- Function: a soft lip behind the sweeping roller of a floor robot. It stops crumbs from escaping to the rear and holds them where the roller can take them.
- Datum: roller axis above the floor; x forward, z up from the floor (mm).
- Roller: bristles reach 20.8 from an axis at z 20.
- Mounting face: the flat underside of a plastic guard at z 7.5, from 28 to 18.5 behind the axis. The roller's mouth begins there and is 129 long.
- The robot drives forward at about 0.3 m/s and also reverses. It crosses door strips 8 high, so the lip has to fold.
- It should not drag on hard floor.
- Dust and damp; 100,000 a year.

The lip has the same section all along and must bend thousands of times, so it is extruded in EPDM and cut to length. That needs only a simple die, and EPDM stands damp floors.

A flat foot, 1.15 mm thick and 6 mm wide on top, is glued under the guard. From it the lip leans forward and down to z 1. An edge at z 0.3 would stop finer crumbs, but some lips would drag on hard floor: a rubber extrusion this high commonly varies by about 0.5 mm either way, which is more than that gap. At z 1 the gap is 0.5 to 1.5 mm, so no lip within that spread touches hard floor and every lip still stops crumbs larger than 1.5 mm, but finer grit can pass under it. The lean holds dirt ahead of the lip, toward the roller.

The lip tapers from about 1.9 mm at its root to 1 mm at its edge. On small bumps the bend therefore spreads along the lip, instead of gathering at the root. Driving forward, a door strip pushes it back against its lean, so that fold has to be tested. Its edge stays about 17 mm behind the roller's axis, where the bristles pass well above it. The strip is 129 mm long, like the roller's mouth: a strip of 100 mm would leave 14.5 mm open at each end, and crumbs would escape there. The guard's flat underside runs on past both ends of the mouth, so it fits.

The model, in build123d:

```python
"""Scraper. An extruded lip behind the roller. Its section lies in x and y: x points forward from 27 behind the roller's axis,
and y is the height above the floor. z runs along the lip, from its middle."""

import math
from build123d import *
from build123d.topology import SkipClean

ADD = Mode.ADD
ACROSS = Plane.XZ  # sketches in x and z; its own z is the robot's -y
DRAFT = 0.6
GUARD_Z = 7.5
EDGE_Z = 1  # clears hard floor even if the extrusion comes out 0.5 too high
MOUTH_L = 129  # the roller's mouth, which the lip shuts from end to end


def outline(corners, grow=0):
    """The face inside a taut band, led anticlockwise round circles (x, y, r); r is negative in a hollow and 0 at a sharp corner."""
    if len(corners) == 1:
        x, y, r = corners[0]
        return Face(Wire.make_circle(r + grow, Plane((x, y, 0))))
    normals = []
    for (x0, y0, r0), (x1, y1, r1) in zip(corners, corners[1:] + corners[:1]):
        angle = math.atan2(y1 - y0, x1 - x0) - math.acos((r0 - r1) / math.hypot(x1 - x0, y1 - y0))
        normals.append(Vector(math.cos(angle), math.sin(angle)))
    bends = []
    for (x, y, r), before, after in zip(corners, normals[-1:] + normals, normals):
        centre, sense = Vector(x, y), math.copysign(1, r)
        turn = (sense * math.degrees(math.atan2(before.cross(after).Z, before.dot(after)))) % 360
        middle = before.rotate(Axis.Z, sense * turn / 2)
        bends.append([centre + n * (r + grow) for n in (before, middle, after)] if r else [centre + (before + after) * (grow / (1 + before.dot(after)))])
    edges = []
    for bend, following in zip(bends, bends[1:] + bends[:1]):
        edges += [Edge.make_three_point_arc(*bend)] if len(bend) == 3 else []
        edges.append(Edge.make_line(bend[-1], following[0]))
    return Face(Wire(edges))


def prism(corners, start, end, grow=0, draft=DRAFT, on=Plane.XY):
    """An outline extruded from start to end, narrowing by the draft. On ACROSS, start and end are values of y."""
    start, end = (-start, -end) if on is ACROSS else (start, end)
    high, way = abs(end - start), math.copysign(1, end - start)
    if isinstance(corners, Face):
        face = corners if way > 0 else corners.rotate(Axis.X, 180)
    else:
        face = outline(corners if way > 0 else [(x, -y, r) for x, y, r in corners[::-1]], grow)
    if not draft:
        body = Solid.extrude(face, (0, 0, high))
    elif not isinstance(corners, Face) and len(corners) == 1:
        x, y, r = corners[0]
        body = Solid.make_cone(r + grow, r + grow - high * math.tan(math.radians(draft)), high, Plane((x, way * y, 0)))
    else:
        body = Solid.extrude_taper(face, (0, 0, high), draft)
    return body.transform_shape(Plane(on.offset(start).origin, x_dir=on.x_dir, z_dir=on.z_dir * way).reverse_transform)


def put(bodies, mode=ADD):
    add(bodies, clean=SkipClean.clean, mode=mode)


def pad(corners, start, end, mode=ADD, **more):
    put(prism(corners, start, end, **more), mode)


with BuildPart() as scraper:
    pad([(0, GUARD_Z - 1.2, 0), (4.5, GUARD_Z - 1.2, 0), (9, EDGE_Z, 0), (10.2, EDGE_Z, 0), (6, GUARD_Z - 0.05, 0), (0, GUARD_Z - 0.05, 0)], -MOUTH_L / 2, MOUTH_L / 2, draft=0)

result = scraper.part
```
